- Throwaway lab vessel: holds 1.5 mL under a snap-in plug, sample visible.
- Datum: rim plane on the axis, depths downward.
- Hangs in holes of 11.0 mm (0.3 mm broken edge; straight for 18.5 mm, then an 18° included cone, 40 mm deep) or 11.6 mm, at 13.5 mm pitch.
- Plug: 3.3 mm deep, 9.32 mm rounded bead; its 25° upper flank, extended, meets that diameter 3.06 mm deep.
- Lid strap: meets a 0.4 x 5 mm web. Laid flat, the joint is 11.07 mm out, 1.0 to 1.4 mm deep; folded, the loop has 1 mm outer radius, centred 9.8 mm out, 0.1 mm deep.
- Spin: 16,400 x g at 45°, contents 1.2 g/mL; 320 N along the axis.
- 0 to 121 °C, ethanol, bleach.
- Passes an 8 mm pipette.
- Marks at 0.1, 0.5, 1.0, 1.5 mL; writing area 15 x 7 mm.
- 50 million a year.

The hole fixes the outside and the contents fix the inside, which leaves a wall of 0.8 mm. At 1.0 mm the space under the plug would fall to about 1.45 mL. Medical PP is translucent, stands 121 °C and bends in a thin web, and 50 million a year means injection moulding.

The barrel is 10.8 mm at the top with 0.5° of draft, then a cone to a round tip. A 12.9 mm collar hangs it in either hole; a 0.4 mm fillet leads the 320 N into the collar.

The mouth leads in from 10.4 to 9.2 mm, then ramps down to a 9.0 mm ridge. Below it a 25° flank matches the plug's and opens to 9.2 mm, so the bead snaps in and stays pressed by 0.06 mm a side.

The strap's arm tapers from 0.9 mm to the 0.4 mm web, so bending stays in the web. A frosted patch and four marks, 0.05 mm proud with a ramp above, come straight from the cavity.

The model, in build123d:

```python
"""Tube, with its strap folded. The origin is the outside of the tip, on the axis, with z up; the rim, the brief's datum, is at z = 39."""

from math import cos, hypot, pi, radians, sin, tan
from build123d import *

height = 40.2
collar_r, collar_t = 12.9 / 2, 1.4
barrel_r, shoulder_z = 10.8 / 2, 19
cone_angle, draft_angle = 9.2, 0.5
wall = 0.8
edge_r = 0.15
neck_fillet = 0.4  # carries the spin load into the collar
bore_r = 9.2 / 2
lead_in, lead_depth = 0.6, 1
ridge = 0.1
flank_angle = 25  # of ridge and bead
plug_depth = 3.3
nose_r = 0.2  # the bead's round, at the lip's free end, where it gives most
cap_t = 1.2
strap_w, strap_t = 5, 0.9
web_t = 0.4
hinge_x, loop_r = -10.8, 1
patch_top, patch_angle = 35.7, 94
patch_depth = 0.05
marks_ml = (0.1, 0.5, 1.0, 1.5)
mark_w, mark_h, mark_angle = 0.4, 0.05, 70  # engraved in the cavity, so they stand on the wall
rim_z = height - cap_t
neck_z = rim_z - collar_t
slope, flank, taper = radians(cone_angle), radians(flank_angle), tan(radians(draft_angle))
shoulder_r = barrel_r - taper * (neck_z - shoulder_z)
tip_r = (shoulder_r * cos(slope) - shoulder_z * sin(slope)) / (1 - sin(slope))
seat_depth = plug_depth - nose_r * (1 + tan(flank / 2))  # where the flanks begin, below the rim
loop_x = hinge_x + loop_r
fold_z, strap_half = (height + neck_z) / 2, (height - neck_z) / 2
arm_end_x = -collar_r - hypot(loop_x + collar_r, strap_half - loop_r)
web_middle_x = arm_end_x - pi / 2 * (loop_r - web_t / 2)


def outside_r(z):
    """Radius of the cone or barrel at height z."""
    return shoulder_r + (z - shoulder_z) * (tan(slope) if z < shoulder_z else taper)


def level(ml, step=0.01):
    """Height to which so many millilitres fill the tube."""
    z, volume = tip_r, 2 / 3 * pi * (tip_r - wall) ** 3
    while volume < 1000 * ml:
        volume += pi * (outside_r(z) - wall) ** 2 * step
        z += step
    return round(z, 1)


def half_strap(folded):
    """Arm and half web below the fold's plane, z = 0: folded, or flat as moulded."""
    top, bottom, root_x = strap_t - strap_half, -strap_half, wall - collar_r
    with BuildPart() as strap:
        with BuildSketch(Plane.XZ):
            with BuildLine():
                root = Polyline((-collar_r, top), (root_x, top), (root_x, bottom), (-collar_r, bottom))
                if folded:
                    outer = CenterArc((loop_x, 0), loop_r, 180, 90)
                    inner = CenterArc((loop_x, 0), loop_r - web_t, 180, 90)
                else:
                    outer = Line((web_middle_x, bottom), (arm_end_x, bottom))
                    inner = Line((web_middle_x, bottom + web_t), (arm_end_x, bottom + web_t))
                Line(root @ 0, inner @ 1)
                Line(root @ 1, outer @ 1)
                Line(inner @ 0, outer @ 0)
            make_face()
        extrude(amount=strap_w / 2, both=True)
    return strap.part


def band(rows, angle, facing):
    """A shallow strip on the outer wall, of corners (z, height over the wall), centred on the direction facing."""
    with BuildPart() as strip:
        with BuildSketch(Plane.XZ.rotated((0, 0, facing - angle / 2))):
            Polygon(*[(outside_r(z) + over, z) for z, over in rows], align=None)
        revolve(axis=Axis.Z, revolution_arc=angle)
    return strip.part


folded = True

seat_z = rim_z - seat_depth
with BuildPart() as tube:
    with BuildSketch(Plane.XZ) as section:
        with BuildLine():
            tip = CenterArc((0, tip_r), tip_r, -90, 90 - cone_angle)
            floor = CenterArc((0, tip_r), tip_r - wall, -90, 90 - cone_angle)
            Polyline(
                tip @ 1, (shoulder_r, shoulder_z), (barrel_r, neck_z),  # cone and barrel
                (collar_r, neck_z), (collar_r - taper * collar_t, rim_z),  # collar
                (bore_r + lead_in, rim_z), (bore_r, rim_z - lead_depth),  # lead-in
                (bore_r - ridge, seat_z + ridge / tan(flank)), (bore_r, seat_z),  # ramp, ridge and flank
                (shoulder_r - wall, shoulder_z), floor @ 1)
            Line(tip @ 0, floor @ 0)
        make_face()
        fillet(section.vertices().sort_by(Axis.X)[-2:], edge_r)
        fillet(section.vertices().sort_by_distance((barrel_r, neck_z, 0))[0], neck_fillet)
    revolve(axis=Axis.Z)
    with Locations((0, 0, fold_z)):
        add(half_strap(folded))
    # Frosted writing patch; it runs out on the cone
    patch = [(shoulder_z - 2 * patch_depth / tan(slope), patch_depth), (shoulder_z, wall), (patch_top, wall),
             (patch_top, -patch_depth), (shoulder_z, -patch_depth)]
    add(band(patch, patch_angle, -90), mode=Mode.SUBTRACT)
    # Graduations opposite the patch: read at the lower edge; the ramp above it slips out of the cavity
    for z in map(level, marks_ml):
        add(band([(z, -mark_h), (z, mark_h), (z + 2 * mark_w, -mark_h)], mark_angle, 90))

result = tube.part
```
